One bracket must carry everything in the drone's nose. Coordinates in mm: x sideways from the centre plane, y aft, z above the floor.

- **Frame beam above:** underside points (±90, −252, 456) and (±90, −296, 461), sloping 7°.
- **Circuit board:** 250 × 104, centred at (0, −368), underside z = 446, fixed by six screws at x = ±119, y = −413, −368 and −323. Three modules, 68 × 76, hang 32 below it at x = 0 and ±74.
- **Lamps:** back face y = −426, centres (±161, 468), screws ±8 sideways.
- **Stereo camera bar:** back face y = −430, z = 484, screws at x = ±28.
- **Tilting camera's bracket:** a cup; its floor's top face z = 406.5, screws (±9, −492). Its walls rise to z = 458, with a slot in the rear one, 33 wide at its foot, z = 436.5.
- **Nose cover:** inner sides at x = ±199, screws at y = −392 and −345, z = 468.
- **Belly cover:** seats z = 421, at (±134, −395) and (±134, −335).

All this weighs about 2 kg; landings reach 4 g. Damp, sheltered. 30,000 a year.

So many seats at different heights suit one moulding, which also fixes them to each other. PA6-GF30 gives the stiffness.

The base is a 3 mm plate at z = 437 to 440, with three windows through which the modules hang. Nearly everything else grows up or down from it, along the mould's pull: hollow posts to the beam, bosses for board and belly cover, long posts for the camera, and upright ears for lamps and camera bar. Outriggers at the sides meet the nose cover. Screw holes that lie across the pull are drilled afterwards, which saves slides.

The nose hangs forward of its bolts. Two kilograms at 4 g, about 90 mm ahead, give 7 N m. Two ribs under the plate, at x = ±113, take it. They are about 2.5 mm thick and 27 mm deep with the plate, so bending is about 12 MPa. Short ribs back the board where plugs are pushed in.

The model, in CadQuery:

```python
"""Nose tray."""

import math
import cadquery as cq

SIDES = (1, -1)
FRONT = 0
HINGE_Y = (-270, 325)
HINGE_Z = (492, 600)
RAKE = 7
BEAM_HEIGHT = 68
BEAM_TOP = BEAM_HEIGHT / 2
LAND_Y = 22
BOARD_T = 1.6
SHELL = 2.4
NOSE_BACK = -232
TRAY_Z, TRAY_T, TRAY_BOLT_X, TRAY_RIBS = 437, 3, 90, (37, 113)
NOSE_BOARD_AT = (0, -368, 446)
NOSE_BOARD_SCREWS = [(s * 119, y) for s in SIDES for y in (-45, 0, 45)]
MODULE_X = (-74, 0, 74)
MODULE = (68, 76, 22)
LAMP_X = 161
LAMP_Z = 468
LAMP_Y = -428
LAMP_SCREWS = [(-8, 0), (8, 0)]
EYE_Z = 484
BAR_Y = -430
BAR_SCREW = 28
CAMERA_AT = (0, -492, 376)
YOKE_Z = (400, 404)
YOKE_SCREW = 9
BELLY_Z = (387, 423)
BELLY_SCREWS = [(s * 134, y) for s in SIDES for y in (-395, -335)]
NOSE_SCREWS = [(-392, 468), (-345, 468)]
RIB_R = 0.8
SHUT_OFF = 3
Y = cq.Vector(0, 1, 0)


def tan(angle):
    return math.tan(math.radians(angle))


def rect(x0, x1, y0, y1, r=0):
    return [(x0, y0, r), (x1, y0, r), (x1, y1, r), (x0, y1, r)]


def centred(w, h, r=0):
    return rect(-w / 2, w / 2, -h / 2, h / 2, r)


def about_y(half):
    return half + [(-p[0], *p[1:]) for p in half[::-1] if p[0]]


def corners(points):
    """Each corner of an outline, with its radius and the directions to its two neighbours."""
    spots = [cq.Vector(p[0], p[1], 0) for p in points]
    return [(b, p[2] if len(p) > 2 else 0, (a - b).normalized(), (c - b).normalized())
            for p, a, b, c in zip(points, spots[-1:] + spots, spots, spots[1:] + spots)]


def sketch(points):
    """The wire through corners (x, y) or (x, y, radius)."""
    turns, edges = [], []
    for at, r, u, v in corners(points):
        half = u.getAngle(v) / 2
        if r:
            turns.append((at + u * (r / math.tan(half)),
                          at + (u + v).normalized() * (r / math.sin(half) - r),
                          at + v * (r / math.tan(half))))
        else:
            turns.append((at,))
    for turn, following in zip(turns, turns[1:] + turns):
        if len(turn) > 1:
            edges.append(cq.Edge.makeThreePointArc(*turn))
        if (turn[-1] - following[0]).Length > 1e-6:
            edges.append(cq.Edge.makeLine(turn[-1], following[0]))
    return cq.Wire.assembleEdges(edges)


def inset(points, by):
    """The same outline, moved inward."""
    sense = math.copysign(1, sum(a[0] * b[1] - a[1] * b[0] for a, b in zip(points, points[1:] + points)))
    moved = []
    for at, r, u, v in corners(points):
        bend = sense * v.cross(u).z
        at = at + (u + v) * (by / bend)
        moved.append((at.x, at.y, max(r - by * math.copysign(1, bend), 0.3) if r else 0))
    return moved


def pad(points, z0, z1, draft):
    """An outline drawn out from z0 to z1, narrowing by the draft."""
    first = sketch(points).moved(cq.Location((0, 0, z0)))
    last = sketch(inset(points, abs(z1 - z0) * tan(draft))).moved(cq.Location((0, 0, z1)))
    return cq.Workplane(obj=cq.Solid.makeLoft([first, last], True))


def post(d, z0, z1, draft, spots):
    """Round bosses or holes, d across at z0."""
    top = d / 2 - abs(z1 - z0) * tan(draft)
    (low, r_low), (high, r_high) = sorted([(z0, d / 2), (z1, top)])
    one = cq.Solid.makeCone(r_low, r_high, high - low, cq.Vector(0, 0, low), cq.Vector(0, 0, 1))
    return cq.Workplane("XY").pushPoints(spots).eachpoint(lambda at: one.moved(at), True)


def is_inside_corner(edge, body):
    """Whether two of a body's faces meet in a sharp hollow at this edge."""
    faces = edge.ancestors(body, "Face").Faces()
    if len(faces) != 2 or edge.Length() <= 1e-4:
        return False
    middle = edge.positionAt(0.5)
    a, b = [face.normalAt(middle).normalized() for face in faces]
    return math.degrees(a.getAngle(b)) > 10 and body.isInside(middle + (a - b).normalized() * 0.3)


def round_corners(piece, radius, where):
    """Fillets the inside corners of a piece whose middle passes the test."""
    body = piece.solids().val()
    return piece.edges().filter(lambda e: where(e.positionAt(0.5)) and is_inside_corner(e, body)).fillet(radius)


def drill(piece, holes):
    """Cuts a table of holes (at, along, d, depth), each with its drill point."""
    tools = []
    for at, along, d, depth in holes:
        r = d / 2
        tool = (
            cq.Workplane("XZ")
            .polyline([(0, -0.5), (r, -0.5), (r, depth), (0, depth + 0.6 * r)])
            .close()
            .revolve(360, (0, 0, 0), (0, 1, 0))
        )
        tools.append(tool.val().moved(cq.Plane(origin=at, normal=along).location))
    return piece.cut(cq.Workplane("XY").newObject(tools))


def beam_frame(end):
    return cq.Location((0, HINGE_Y[end], HINGE_Z[end]), (1, 0, 0), -RAKE)


NOSE_SIDE = ((201, -410), (204, NOSE_BACK))


def nose_screw_frame(side, y, z):
    (x0, y0), (x1, y1) = NOSE_SIDE
    return cq.Plane(
        origin=(side * (x0 + (x1 - x0) * (y - y0) / (y1 - y0)), y, z),
        xDir=(0, 0, 1),
        normal=(side * (y1 - y0), x0 - x1, 0),
    )


TRAY_TOP, TRAY_EAR, OUTRIGGER_W, OUTRIGGER_RISE = TRAY_Z + TRAY_T, 3.5, 14, 18
TRAY_BOLTS = [beam_frame(FRONT) * cq.Location((a * TRAY_BOLT_X, b * LAND_Y, -BEAM_TOP)) for a in SIDES for b in SIDES]
YOKE_SCREWS = [(s * YOKE_SCREW, CAMERA_AT[1]) for s in SIDES]


def outrigger_reach(y, z):
    return nose_screw_frame(1, y, z).toWorldCoords((0, 0, -SHELL)).x


def tray_moulding():
    """The bracket under the front beam for board, lamps, binocular bar, camera and both covers."""
    y0, top = NOSE_BOARD_AT[1], TRAY_TOP
    outline = about_y([(118, -240, 6), (118, -312, 4), (146, -312, 4), (146, -332, 4), (184, -332, 3), (184, -410, 3), (175, LAMP_Y + BOARD_T, 1),
                       (60, LAMP_Y + BOARD_T), (44, BAR_Y - 1), (15, BAR_Y - 12, 4), (15, CAMERA_AT[1] - 7, 4)])
    board = [(x, y0 + y) for x, y in NOSE_BOARD_SCREWS]
    tray = pad(outline, TRAY_Z, top, 1)
    for x in MODULE_X:
        tray = tray.cut(pad(centred(MODULE[0] + 1.4, MODULE[1] + 6, 4), top, TRAY_Z, 1).translate((x, y0, 0)))
    tray = tray.cut(pad(rect(-70, 70, -305, -256, 8), top, TRAY_Z, 1))
    for bolt in TRAY_BOLTS:
        bolt_x, bolt_y, _ = bolt.toTuple()[0]
        spot = [(bolt_x, bolt_y - 0.3)]
        land = cq.Workplane(cq.Plane(bolt))
        boss = post(17, top - 1, 470, 1, spot).intersect(land.rect(40, 40).extrude(-40))
        hollow = post(12, TRAY_Z, 470, 1, spot).intersect(
            cq.Workplane(cq.Plane(bolt * cq.Location((0, 0, -4)))).rect(40, 40).extrude(-36)
        )
        tray = tray.union(boss).cut(hollow).cut(post(5.2, 470, top, -0.6, spot))
    tray = tray.union(post(7, top - 1, NOSE_BOARD_AT[2], 1, board))
    tray = tray.cut(post(2.35, NOSE_BOARD_AT[2], TRAY_Z, 0.5, board))
    for spots, foot in ((BELLY_SCREWS, BELLY_Z[1] - 2), (YOKE_SCREWS, YOKE_Z[1] + 2.5)):
        tray = tray.union(post(7.6, TRAY_Z + 1, foot, 0.6, spots))
        tray = tray.cut(post(2.35, foot, foot + 9.5, 0.5, spots))
        tray = tray.cut(post(4, top, foot + 11.5, 0.6, spots))
    tray = tray.union(pad(rect(-38, 38, BAR_Y - 0.36, BAR_Y + 4.2), top - 1, EYE_Z + 8, 0.55))
    for s in SIDES:
        for rib in (
            pad(rect(s * TRAY_RIBS[1] - 1.4, s * TRAY_RIBS[1] + 1.4, -421, -245), TRAY_Z + 1, TRAY_Z - 24, 0.6),
            pad(rect(s * TRAY_RIBS[0] - 1.3, s * TRAY_RIBS[0] + 1.3, BAR_Y, -308), TRAY_Z + 1, TRAY_Z - 13, 0.6),
            pad(rect(s * TRAY_RIBS[0] - 1.2, s * TRAY_RIBS[0] + 1.2, y0 - 24, y0 + 24), top - 1, NOSE_BOARD_AT[2], 1),  # backs the board as plugs go in
            pad(rect(s * BAR_SCREW - 3.1, s * BAR_SCREW + 3.1, BAR_Y + 1, BAR_Y + 7.6), top - 1, EYE_Z + 6, 0.55),
            pad(rect(s * 11 - 1.2, s * 11 + 1.2, CAMERA_AT[1] + 6, BAR_Y + 1), top - 1, top + 12, 1),
            pad(rect(s * 141 - 1.2, s * 141 + 1.2, LAMP_Y + 5, -316), top - 1, top + 12, 1),
            pad(rect(s * 78 - 1.2, s * 78 + 1.2, -312, -244), top - 1, top + 10, 1),
            pad(rect(s * LAMP_X - 13, s * LAMP_X + 13, LAMP_Y + BOARD_T - 0.05, LAMP_Y + BOARD_T + TRAY_EAR + 0.28), TRAY_Z, LAMP_Z + 6, 0.52),
        ):
            tray = tray.union(rib)
        for y, z in NOSE_SCREWS:  # outriggers that the cover's sides are screwed to
            reach, knee = outrigger_reach(y, z), TRAY_Z + OUTRIGGER_RISE
            section = [(178, TRAY_Z), (184, TRAY_Z), (reach, knee), (reach - 0.2, z + 6), (reach - 6, z + 6), (reach - 6.2, knee + 1), (181, top), (178, top)]
            rib = (
                cq.Workplane("XZ", origin=(0, y + OUTRIGGER_W, 0))
                .polyline([(s * x, h) for x, h in section])
                .close()
                .extrude(2 * OUTRIGGER_W)
            )
            tray = tray.union(rib.intersect(pad(centred(440, OUTRIGGER_W), TRAY_Z, z + 8, SHUT_OFF).translate((0, y, 0))))
    return round_corners(tray, RIB_R, lambda p: p.z > TRAY_Z - 1 and abs(p.x) < (178 if p.y > LAMP_Y + 5 else 146))  # not on the plate's edge


TRAY_HOLES = [*(((s * BAR_SCREW, BAR_Y, EYE_Z), Y, 2.3, 8) for s in SIDES),
              *(((s * LAMP_X + x, LAMP_Y + BOARD_T, LAMP_Z), Y, 3.4, 5) for s in SIDES for x, _ in LAMP_SCREWS),
              *((f.toWorldCoords((0, 0, -SHELL)), f.zDir * -1, 2.3, 8) for s in SIDES for y, z in NOSE_SCREWS for f in [nose_screw_frame(s, y, z)])]

result = drill(tray_moulding(), TRAY_HOLES)
```
